- Closes the opening in the end of a robot's forearm through which one of the wrist's mitre gears is fitted, and keeps the grease in.
- Datum: centre of the four M4 threads, which stand 54 mm apart across and 48 mm apart in height.
- The opening is round, 52 mm, with its centre 2 mm to one side of the datum.
- The milled face is 45 mm from the wrist's bend axis. A 0.5 mm paper gasket lies on it.
- The wrist swings past at 64 mm from that axis, and must miss cover and screw heads (4 mm high).
- Load: splashed grease only.
- 800 a year.

Space in front decides the shape: between the gasket and the swinging wrist there is little more than 18 mm on the centreline, and less towards the top and bottom edges. A flat 2 mm sheet is enough against splashed grease. With it, the corners of the screw heads pass 58 mm from the bend axis, which leaves 5 mm or more.

The outline is 66 x 62 mm with 7 mm corners. Because the opening sits 2 mm off centre, the sealing land is 5 mm at its narrowest and 9 mm on the other side. The four 4.5 mm holes lie in the corners, where the round opening leaves most room, with over 6 mm of gasket between hole and opening.

S235 sheet is laser-cut, deburred and painted. There is no bend and no press tool.

The part in FreeCAD (millimetres):

```python
"""Nose cover."""

import FreeCAD as App
import Part
from FreeCAD import Vector

CLEAR = {3: 3.4, 4: 4.5, 5: 5.5, 6: 6.6, 8: 9, 10: 11, 12: 13.5, 16: 17.5, 20: 22}


def corners_of(width, height):
    return [(a * width / 2, b * height / 2) for a, b in ((1, 1), (-1, 1), (-1, -1), (1, -1))]


NOSE_PITCH = (54, 48)
WIDTH, HEIGHT, T = 66, 62, 2
CORNER_R = 7

plate = Part.makeBox(WIDTH, HEIGHT, T, Vector(-WIDTH / 2, -HEIGHT / 2, 0))
plate = plate.makeFillet(CORNER_R, [e for e in plate.Edges if e.BoundBox.ZLength > T / 2])

holes = [Part.makeCylinder(CLEAR[4] / 2, T + 2, Vector(x, y, -1)) for x, y in corners_of(*NOSE_PITCH)]

result = plate.cut(holes)
Part.show(result)
```
